Distances along the axle from the vehicle's middle, mm.
- Drives one track sprocket of a 1.2 kg radio-controlled vehicle.
- Bushes: 6 mm bore, at 8 to 14 and 86 to 92.
- Between the bushes, steel shims with faces at 14.5 and 27.5 must keep the axle from sliding out either way.
- Output gear: moulded nylon, hub from 16.2 to 27.3, bore a hexagon 6.5 across flats. It must still drive when damp has swollen the bore.
- Wheel hub: 6.1 bore. A 2 mm cross pin at 94.25 drives it, and an M5 locking nut with a washer, seated at 116, clamps it.
- Torque: 0.17 N m running, 0.75 stalled; 750 rpm.
- Knock: 200 N across the axle at 107.
- Damp and grit at the outer end.
- 200,000 a year.

Turning this from 9 mm bar would cut away more than half the steel. At 200,000 a year, heading it from wire is the better way: a collar and a hexagon are upset, the M5 thread is rolled and the cross hole drilled.

The 9 mm collar sits at 14.7 to 16.2. The gear presses up to it, and the two together fill the space between the shims with 0.2 mm at each end, so no clip is needed.

The hexagon is 6.6 across flats, 0.1 over the gear's bore. If damp loosens that grip, the flats still drive.

The weak section is the cross hole. The knock acts 12.75 mm outside it: 200 x 12.75 / 8.35 mm³ = 305 MPa. Soft steel would be near yielding there, so the axle is quenched and tempered. Its journals are then ground to 5.96. A cone leads down to the thread, which avoids a sharp shoulder and guides the wheel on.

CAD program (OpenSCAD, mm):

```openscad
// Half axle.

$fn = 96;

WALL = 2;
TRACK_Y = 107;
GROOVE_HALF_W = 5.75;
HEX_L = 6;
END_CHAMFER = 0.5;
OUTPUT_HUB = [16.2, 27.3];
GEAR_PLAY = 0.2;
SHIM_T = 0.5;
AXLE_D = 5.96;
AXLE_Y = [7, 124.5];
AXLE_SHOULDER_Y = 112;
AXLE_CONE = 1.6;
COLLAR_D = 9;  // the gear is pressed up to it, and between their shims the two keep the axle in
// a hexagon, which drives the nylon gear even when damp has swollen its bore
GEAR_SEAT_AF = 6.6;
GEAR_SEAT_Y = 24;
GEAR_SEAT_CONE = 1;
GEAR_SEAT_D = GEAR_SEAT_AF / cos(30);  // across its corners
AXLE_THREAD = 5;
AXLE_BLANK = 4.48;
AXLE_THREAD_Y = 114.5;
CROSS_PIN_D = 2;
CROSS_HOLE = 2.1;
HEX_Y = TRACK_Y - GROOVE_HALF_W - WALL - HEX_L;
CROSS_PIN_Y = HEX_Y + CROSS_PIN_D / 2;
SEAM_Y = 14;
COLLAR_Y = SEAM_Y + SHIM_T + GEAR_PLAY;
eps = 0.1;

// The round axle with its collar, turned about z.
module shaft() {
    rotate_extrude()
        polygon([
            [0, AXLE_Y[0]],
            [AXLE_D / 2 - END_CHAMFER, AXLE_Y[0]],
            [AXLE_D / 2, AXLE_Y[0] + END_CHAMFER],
            [AXLE_D / 2, COLLAR_Y],
            [COLLAR_D / 2, COLLAR_Y],
            [COLLAR_D / 2, OUTPUT_HUB[0]],
            [AXLE_D / 2, OUTPUT_HUB[0]],
            [AXLE_D / 2, AXLE_SHOULDER_Y],
            [AXLE_BLANK / 2, AXLE_SHOULDER_Y + AXLE_CONE],
            [AXLE_BLANK / 2, AXLE_THREAD_Y],
            [AXLE_THREAD / 2, AXLE_THREAD_Y],
            [AXLE_THREAD / 2, AXLE_Y[1] - END_CHAMFER],
            [AXLE_THREAD / 2 - END_CHAMFER, AXLE_Y[1]],
            [0, AXLE_Y[1]]
        ]);
}

// The hexagon, with its upper end coned down into the axle.
module gear_seat() {
    slope = (GEAR_SEAT_D - AXLE_D) / 2 / GEAR_SEAT_CONE;
    bottom = OUTPUT_HUB[0] - eps;
    top = GEAR_SEAT_Y + 2 * GEAR_SEAT_CONE;
    translate([0, 0, bottom])
        intersection() {
            cylinder(d = GEAR_SEAT_D, h = top - bottom + eps, $fn = 6);
            cylinder(r1 = GEAR_SEAT_D / 2 + (GEAR_SEAT_Y - bottom) * slope,
                     r2 = GEAR_SEAT_D / 2 - (top - GEAR_SEAT_Y) * slope,
                     h = top - bottom);
        }
}

// z is the distance from the vehicle's middle; it has a collar and a hexagon for the gear, and ends in an M5 thread.
module half_axle() {
    difference() {
        union() {
            shaft();
            gear_seat();
        }
        translate([0, 0, CROSS_PIN_Y])
            rotate([0, 90, 0])
                cylinder(d = CROSS_HOLE, h = 2 * AXLE_D, center = true);
    }
}

half_axle();
```
